- End stop inside a 20 mm air cylinder, one at each end: 6,000 a year.
- Datum: the cover's inner face. The piston must stop 2.6 above it.
- Held by a recess in the cover, 15 across and 1.5 deep, with a 15.8 undercut in its deepest 0.9. No glue.
- A 10 mm rod runs through the middle at one end.
- Struck by a flat metal face at least 19 across: 3.33 kg at 500 mm/s, with 314 N of air force still pushing. Metal must never meet metal.
- Air enters from the side through a 2 mm hole at about 0.5 to 2.6 above the datum, and has to get under the resting piston.
- Greased, 0 to 60 °C.

The blow is ½ × 3.33 × 0.5² = 0.42 J. The air still pushing adds 314 N × 0.7 mm = 0.22 J over the give estimated below, so the pad must take 0.64 J. Polyurethane of 95 Shore A can take that in a short pad. I estimate 0.7 mm of give out of 2.6, to be tested, with a peak near 2 kN, or about 13 MPa over the ring.

The pad is 18 outside and 11.5 inside. That leaves 1 mm to the bore, where it can bulge and the air can pass, and 0.75 to the rod. Four slots, 1.5 wide and 0.6 deep, cross the crown so that air reaches the piston's face when it rests there.

Injection moulding suits 6,000 a year and forms the foot in the same shot. Its 15.8 bead snaps into the undercut, and the material is soft enough to strip that bead from the mould. The pad's flank and the bore have 1° of draft.

The part in CadQuery (millimetres):

```python
"""Bumper. End stop of 95 Shore A polyurethane: a beaded foot, and a pad with air slots in its crown.

z = 0 is the end of the foot, 1.5 below the cover's inner face; the crown looks to +Z.
"""

from math import radians, tan
import cadquery as cq

SMALL_CHAMFER = 0.3
BUMPER_OD, BUMPER_ID, BUMPER_PROUD = 18, 11.5, 2.6  # its pad lies on the cover's face, free to bulge
POCKET_D, POCKET_DEPTH = 15, 1.5  # takes the bumper's foot
BUMPER_H = POCKET_DEPTH + BUMPER_PROUD
BUMPER_DRAFT = 1
BEAD_D, BEAD_H = 15.8, 0.9  # snaps into the cover's undercut
BUMPER_SLOT_W, BUMPER_SLOT_DEPTH, BUMPER_SLOTS = 1.5, 0.6, 4  # let air under the piston


def half_section(points):
    """A closed outline of (diameter, z) beside the Z axis, to be revolved."""
    return cq.Workplane("XZ").polyline([(d / 2, z) for d, z in points]).close()


slope = 2 * tan(radians(BUMPER_DRAFT))
bumper = (
    half_section([
        (BUMPER_ID + slope * BUMPER_H, 0), (BEAD_D - 2 * SMALL_CHAMFER, 0), (BEAD_D, SMALL_CHAMFER), (BEAD_D, BEAD_H), (POCKET_D, BEAD_H),
        (POCKET_D, POCKET_DEPTH), (BUMPER_OD, POCKET_DEPTH), (BUMPER_OD - slope * BUMPER_PROUD, BUMPER_H), (BUMPER_ID, BUMPER_H)])
    .revolve(360, (0, 0, 0), (0, 1, 0))
    .faces(">Z").edges().chamfer(SMALL_CHAMFER)
)
slots = (
    cq.Workplane("XY").workplane(offset=BUMPER_H)
    .polarArray(BUMPER_OD / 2, 45, 360, BUMPER_SLOTS)
    .rect(BUMPER_OD / 2, BUMPER_SLOT_W)
    .extrude(-BUMPER_SLOT_DEPTH)
)

result = bumper.cut(slots)
```
